A welding positioner's mains supply and controls need an earthed housing on its deck; x runs right from the turning axis, y rearward from the tilt axis and z up from the deck. An upright's face at x -81 carries two 12 mm toggles at y 7, z 21 and 53, and an M4 earth stud at y -10.5, z 38, a motor swings past at x 31, welding leads hang to z 76, and M4 screws come up through the deck at (21, 14), (21, 64), (-62, 8) and (-32, 95). Facing rearward near y 105 are a C14 inlet (x -3, z 20), a 16 mm pedal socket (-3, 52), a 10 mm lamp (-29, 52) and a 7 mm speed control (-55, 27); inside go a supply on two M3 screws 55 mm apart, put in from below through 9 mm holes in the deck at (-14, -1.5) and (-14, 53.5), a board on a 24 x 58 mm pattern and a fuse holder, and a 5 mm motor cable leaves to the right, for 2,000 machines a year.

Everything that is wired sits on one piece, so the box can be filled and tested with its top and front open. Floor, two side walls and rear panel fold from one blank of 1 mm DC01. Nothing inside is heavy, and the deck supports the floor.

The body spans x -81 to 28, flat against the upright and 3 mm short of the motor. Its walls end at z 70, which leaves room for a 1 mm cover under the hanging leads.

A 13 mm lip along the front and another at the top of the rear panel stiffen the open edges and take clinch nuts for a cover. Clinch nuts in the floor take the deck's screws from below. The motor cable's hole is 10 mm with flats 9 mm apart, so its grip cannot turn. The right wall's only other hole is for an earth screw. It has no spare holes, since even a 3.4 mm one that nothing fills would leave a mains box open to sparks and wire ends.

The laser cuts every opening and engraves the speed dial on the same face, so no label is needed.

The model, in CadQuery:

```python
"""Box body."""

import math

import cadquery as cq

CLEAR = {3: 3.4, 4: 4.5, 5: 5.5, 6: 6.6}
CLINCH_HOLE = {3: 4.2, 4: 5.4}
UPRIGHT_X = 81
SEAM = 0.3
BOX_LEFT, BOX_RIGHT, BOX_FRONT, BOX_REAR, BOX_H = -UPRIGHT_X, 28, -19, 105, 71
THIN, THIN_R, LIP = 1, 1, 13
THIN_BEND = THIN + THIN_R
COVER_SCREW_X, COVER_SCREW_IN = (BOX_LEFT + 8.5, BOX_RIGHT - 8.5), 7
CABLE_EXIT, EARTH_AT = (31, 35), (-6, 8)
GRIP_HOLE = 10
GRIP_FLATS = 9
TOGGLE_Y, POWER_Z, REVERSE_Z, TOGGLE_HOLE = 7, 53, 21, 12.2
STUD_AT = (-10.5, 38)  # flush earth stud of the left upright
INLET_AT, SOCKET_AT, LAMP_AT, KNOB_AT = (-3, 20), (-3, 52), (-29, 52), (-55, 27)  # rear panel
INLET_CUT, INLET_SCREWS = (27.5, 20), 40  # IEC 60320 C14
SOCKET_HOLE, LAMP_HOLE, POT_HOLE, POT_TAB = 16.2, 10.2, 7.3, 7.8  # GX16, M10 and M7 bushes
DIAL_R, DIAL_TICK, DIAL_TICKS, DIAL_SWEEP = 17, (4, 0.6, 0.3), 11, 300
BOX_SCREWS = [(21, 14), (21, 64), (-62, 8), (-32, 95)]
SUPPLY_AT = (-14, 26)
SUPPLY_HOLES = 55
SUPPLY_SCREWS = [(SUPPLY_AT[0], SUPPLY_AT[1] + s * SUPPLY_HOLES / 2) for s in (-1, 1)]
FUSE_SCREW_AT = (95, 60)
FUSE_EAR = 18
FUSE_PEG = 7
BOARD_AT = (-62, 59)
BOARD_HOLES = [(x, y) for x in (-12, 12) for y in (-29, 29)]
STANDOFFS = [(BOARD_AT[0] + x, BOARD_AT[1] + y) for x, y in BOARD_HOLES]
X, Y, Z = cq.Vector(1, 0, 0), cq.Vector(0, 1, 0), cq.Vector(0, 0, 1)


def block(xs, ys, zs):
    """A box between two values on each axis."""
    size = [abs(v[1] - v[0]) for v in (xs, ys, zs)]
    return cq.Workplane("XY").box(*size).translate(tuple(sum(v) / 2 for v in (xs, ys, zs)))


def holes(plane, origin, d, places, depth):
    """Cylinders to cut, at places on a plane."""
    return cq.Workplane(plane, origin=origin).pushPoints(places).circle(d / 2).extrude(depth)


def fold(start, end, first, second, thickness, radius):
    """A right-angled bend about the line from start to end, between the directions first and second."""
    normal = first.cross(second)
    length = (cq.Vector(*end) - cq.Vector(*start)).dot(normal)
    outer, mid = radius + thickness, math.sqrt(0.5)
    return (
        cq.Workplane(cq.Plane(origin=start, xDir=first, normal=normal))
        .moveTo(radius, 0)
        .lineTo(outer, 0)
        .threePointArc((outer * mid, outer * mid), (0, outer))
        .lineTo(0, radius)
        .threePointArc((radius * mid, radius * mid), (radius, 0))
        .close()
        .extrude(length)
    )


front, top, relief = BOX_FRONT + THIN, BOX_H - THIN, 1
x0, x1, y0, y1 = BOX_LEFT + THIN_BEND, BOX_RIGHT - THIN_BEND, front + THIN_BEND, BOX_REAR - THIN_BEND
xs, ys = (x0 + relief, x1 - relief), (y0 + relief, y1 - relief)

box = block((x0, x1), ys, (0, THIN)).union(block(xs, (y0, y1), (0, THIN)))
for x, s in ((x0, -1), (x1, 1)):  # side walls
    wall = x + s * THIN_R, x + s * THIN_BEND
    box = (
        box.union(fold((x, ys[0], THIN_BEND), (x, ys[1], THIN_BEND), Z * -1, X * s, THIN, THIN_R))
        .union(block(wall, ys, (THIN_BEND, top)))
        .union(block(wall, (front + SEAM, BOX_REAR - THIN - SEAM), (THIN_BEND + relief, top - relief)))
    )
for y, s, height in ((y0, -1, LIP), (y1, 1, top - THIN_BEND)):  # front lip and rear panel
    box = box.union(
        fold((xs[0], y, THIN_BEND), (xs[1], y, THIN_BEND), Z * -1, Y * s, THIN, THIN_R)
    ).union(block(xs, (y + s * THIN_R, y + s * THIN_BEND), (THIN_BEND, height)))
box = (
    box.union(
        block((BOX_LEFT, BOX_RIGHT), (BOX_REAR - THIN, BOX_REAR), (THIN_BEND + relief, top - THIN_BEND - relief))
    )
    .union(fold((xs[0], y1, top - THIN_BEND), (xs[1], y1, top - THIN_BEND), Z, Y, THIN, THIN_R))
    .union(block(xs, (BOX_REAR - LIP, y1), (top - THIN, top)))
)

box = box.cut(
    holes("XZ", (0, front, 0), CLINCH_HOLE[3], [(x, COVER_SCREW_IN) for x in COVER_SCREW_X], -THIN)
).cut(
    holes("XY", (0, 0, top), CLINCH_HOLE[3], [(x, BOX_REAR - COVER_SCREW_IN) for x in COVER_SCREW_X], -THIN)
)
for d, places in ((CLINCH_HOLE[4], BOX_SCREWS), (CLEAR[3], SUPPLY_SCREWS), (CLINCH_HOLE[3], STANDOFFS)):
    box = box.cut(holes("XY", (0, 0, 0), d, places, THIN))
for d, places in (
    (TOGGLE_HOLE, [(TOGGLE_Y, z) for z in (POWER_Z, REVERSE_Z)]),
    (CLEAR[5], [STUD_AT]),
    (CLEAR[3], [(FUSE_SCREW_AT[0] - ahead, FUSE_SCREW_AT[1]) for ahead in (0, FUSE_EAR + FUSE_PEG)]),
):
    box = box.cut(holes("YZ", (BOX_LEFT, 0, 0), d, places, THIN))

right = cq.Workplane("YZ", origin=(BOX_RIGHT, 0, 0))
grip = (
    right.center(*CABLE_EXIT)
    .circle(GRIP_HOLE / 2)
    .extrude(-THIN)
    .intersect(right.center(*CABLE_EXIT).rect(2 * GRIP_HOLE, GRIP_FLATS).extrude(-THIN))
)
box = box.cut(grip).cut(holes("YZ", (BOX_RIGHT, 0, 0), CLEAR[4], [EARTH_AT], -THIN))

rear = (0, BOX_REAR, 0)
inlet = cq.Workplane("XZ", origin=rear).center(*INLET_AT).rect(*INLET_CUT).extrude(THIN).edges("|Y").fillet(2)
box = box.cut(inlet)
for d, places in (
    (CLEAR[3], [(INLET_AT[0] + s * INLET_SCREWS / 2, INLET_AT[1]) for s in (-1, 1)]),
    (SOCKET_HOLE, [SOCKET_AT]),
    (LAMP_HOLE, [LAMP_AT]),
    (POT_HOLE, [KNOB_AT]),
    (3, [(KNOB_AT[0] + POT_TAB, KNOB_AT[1])]),
):
    box = box.cut(holes("XZ", rear, d, places, THIN))

# speed dial
dial = (
    cq.Workplane("XZ", origin=rear)
    .center(*KNOB_AT)
    .polarArray(DIAL_R, 90 - DIAL_SWEEP / 2, DIAL_SWEEP, DIAL_TICKS)
    .rect(*DIAL_TICK[:2])
    .extrude(DIAL_TICK[2])
)
result = box.cut(dial)
```
